Cables and electrics hang close to the driven wheels of a floor robot, and a cover must keep wheel and dirt away from them. 400 a year.

Datum: the point on the base plate's top face under the axle, in the wheel's middle plane. The wheel is 150 across and 40 wide, with its axle 37 above the datum. It moves 10 mm up and down. The slot for it in the base plate reaches 82 fore and aft.

The base plate has four M5 threads, at ±101 fore and aft and 26 apart across, their middle 2 mm inboard of the datum. Frame strips begin at ±112. Across, there is room from 30 inboard to 26 outboard. The lowest cable passes 128 above the base plate. No load but dirt and a leaning cable.

The cover carries nothing, so a single strip of 1.5 mm steel sheet is enough. It is bent into an arch that stands on two feet.

The inside radius is 88, round the axle's normal height. That leaves 13 mm over the tyre at rest and 3 mm when the wheel is fully up. The top comes to 126.5 above the base plate, just under the lowest cable. Straight legs carry the arch down past the axle, outside the slot.

The strip is 48 wide against the wheel's 40 and covers it on both edges. Each foot turns outward and ends at 110, short of the frame strips, with two 5.5 mm holes for M5 screws driven from above.

Blank and holes are laser-cut together. The feet are bent first, while the strip is flat, and the arch is rolled afterwards. Black paint protects it from wet dirt.

The model, in OpenSCAD:

```openscad
// Wheel guard. x runs fore and aft, and z up from the base plate's top face; y = 0 is the middle of the strip's width, 2 mm inboard of the datum.

$fn = 360;
eps = 0.01;

CLEARANCE = 30;
AXLE_Z = 75;
BASE_T = 8;
FLOOR_Z = CLEARANCE + BASE_T;
GUARD_T = 1.5;
GUARD_R = 88;
GUARD_W = 48;
GUARD_FOOT = 110;
GUARD_SCREW_X = 101;
GUARD_SCREWS = 26;
CLEAR_5 = 5.5;
SIDES = [1, -1];

// Points along an arc about c, from angle a to angle b.
function arc(c, r, a, b) =
    let (n = ceil($fn * abs(b - a) / 360))
    [for (i = [0:n]) let (w = a + (b - a) * i / n) c + r * [cos(w), sin(w)]];

// Section of a strap bent over the wheel, that stands on two outward feet.
module hat() {
    axle = [0, AXLE_Z - FLOOR_Z];
    bend_x = GUARD_R + 2 * GUARD_T;
    bend_z = 2 * GUARD_T;

    polygon(concat(
        // outside
        [[-GUARD_FOOT, GUARD_T]],
        arc([-bend_x, bend_z], GUARD_T, -90, 0),
        arc(axle, GUARD_R + GUARD_T, 180, 0),
        arc([bend_x, bend_z], GUARD_T, 180, 270),
        [[GUARD_FOOT, GUARD_T]],
        // inside
        [[GUARD_FOOT, 0]],
        arc([bend_x, bend_z], 2 * GUARD_T, 270, 180),
        arc(axle, GUARD_R, 0, 180),
        arc([-bend_x, bend_z], 2 * GUARD_T, 0, -90),
        [[-GUARD_FOOT, 0]]
    ));
}

module wheel_guard() {
    difference() {
        rotate([90, 0, 0])
            linear_extrude(GUARD_W, center = true)
                hat();

        for (a = SIDES, b = SIDES)
            translate([a * GUARD_SCREW_X, b * GUARD_SCREWS / 2, -eps])
                cylinder(d = CLEAR_5, h = GUARD_T + 2 * eps);
    }
}

wheel_guard();
```
